The blade of a knife switch turns on this bolt, which also clamps the hinge with 430 N. From the underside of the head the stack runs: dished washer 3 mm, copper leaf 1.2 mm, blade 2 mm, leaf 1.2 mm, dished washer 3 mm, split washer pressed to 1.9 mm, and a standard M6 nut 5.2 mm high; all the holes in copper are 6.2 mm. A hard pull on the handle puts about 87 N across the bolt, the nut is set once with 10 mm spanners and locked, and 30,000 are needed a year.

Strength is no issue: 87 N across a 6 mm shank is about 3 MPa. What matters is that the copper turns on a smooth surface, since a thread would file the holes.

The copper lies between 3 and 7.4 mm from the head, so the first 10 mm of shank stay plain. The thread runs from there to the end at 20 mm. The nut starts at 12.3 mm and ends at 17.5 mm, which leaves 2.5 mm of thread showing. A stock screw threaded to the head would put thread under the blade.

The head is a hexagon 10 mm across flats, like the nut, and 4 mm high, with the shallow indent of a cold-headed hexagon. I head it in C10C steel, roll the thread on the end only, and zinc plate it.

CAD program (CadQuery, mm):

```python
"""Pivot bolt."""

import math

import cadquery as cq

PIVOT_D = 6
PIVOT_L = 20
PIVOT_AF, PIVOT_HEAD_H, INDENT_D, INDENT_H = 10, 4, 8.5, 0.5
POINT = 0.6


def head_profile(af, height):
    """The chamfered outline of a nut or bolt head, as (r, z)."""
    return [(af / 2, 0), (0.6 * af, 0.06 * af), (0.6 * af, height - 0.06 * af), (af / 2, height)]


def hexagon(af, height):
    outline = (
        cq.Workplane("XZ")
        .polyline([(0, 0), *head_profile(af, height), (0, height)])
        .close()
        .revolve(360, (0, 0), (0, 1))
    )
    return cq.Workplane("XY").polygon(6, af / math.cos(math.pi / 6)).extrude(height).intersect(outline)


def shank(d, length):
    return cq.Workplane("XY").circle(d / 2).extrude(-length).faces("<Z").edges().chamfer(POINT)


indent = cq.Solid.makeCone(
    INDENT_D / 2 - INDENT_H,
    INDENT_D / 2,
    INDENT_H,
    pnt=cq.Vector(0, 0, PIVOT_HEAD_H - INDENT_H),
)

result = hexagon(PIVOT_AF, PIVOT_HEAD_H).union(shank(PIVOT_D, PIVOT_L)).cut(indent)
```
